Spare mains cord, 6.5 mm thick, is pressed up under a toaster's base by hand and should stay there until someone pulls it out. Take x from the keeper's own middle, y from the middle of the toaster and z from the worktop. The base's underside is flat at z = 18, free from x = -17 to 17 and from y = 46 to 72, with a 1.75 mm screw hole, 5.2 mm deep, at x = 0, y = 52. The cord passes through two notches in the base's edge, at x = -4.4 and 4.4, and runs in along y. Nothing may touch the worktop. Each toaster has two, so 200,000 a year.

Two runs of cord in line with the notches need three lugs, at 8.8 mm spacing. Each lug is 2.8 mm thick at its root, which leaves 6.0 mm there for a 6.5 mm cord. The 1° of draft that the mould needs opens the gap to about 6.45 mm at the tips, where the cord goes in. A cord pushed right up is widest 3.25 mm below the plate, where the gap is 6.1 mm, so the soft sheath is nipped by 0.4 mm at most.

The lugs are 10 mm long, end 3 mm above the worktop and have their lower corners rounded to 4.5 mm. They hang from a 2 mm plate held by one 2.2 mm screw. Only the screw's grip keeps the plate from turning, which I accept for so light a load.

Polypropylene is cheap and tough enough to be pushed about by the cord. The mould parts at the plate's back and needs no slides.

CAD program (CadQuery, mm):

```python
"""Cord keeper. Three lugs between which spare cord is pressed, in line with the base's notches."""

import math

import cadquery as cq

DECK = 20
LUG_PITCH = 8.8
LUG_Y = 62
WALL = 2
DRAFT = 1
SMALL_CLEAR = 2.5
KEEPER_SCREW_Y = 52

LUG_HEIGHT = 13
NARROWING = 2 * LUG_HEIGHT * math.tan(math.radians(DRAFT))

plate = (
    cq.Workplane("XY", origin=(0, (KEEPER_SCREW_Y + LUG_Y + 2) / 2, DECK - 2 * WALL))
    .rect(2 * (LUG_PITCH + 3), LUG_Y - KEEPER_SCREW_Y + 10)
    .extrude(WALL)
    .edges("|Z")
    .fillet(2)
)
screw_hole = (
    cq.Workplane("XY", origin=(0, KEEPER_SCREW_Y, DECK - 2 * WALL - 1))
    .circle(SMALL_CLEAR / 2)
    .extrude(WALL + 2)
)

# One drafted lug, hanging from the plate, with its free end rounded
lug = (
    cq.Workplane("XY", origin=(0, LUG_Y, DECK - 2 * WALL))
    .rect(2.8, 10)
    .workplane(offset=-LUG_HEIGHT)
    .rect(2.8 - NARROWING, 10 - NARROWING)
    .loft(ruled=True)
    .faces("<Z")
    .edges("<Y or >Y")
    .fillet(4.5)
)

result = plate.cut(screw_hole)
for k in (-1, 0, 1):
    result = result.union(lug.translate((k * LUG_PITCH, 0, 0)))
```
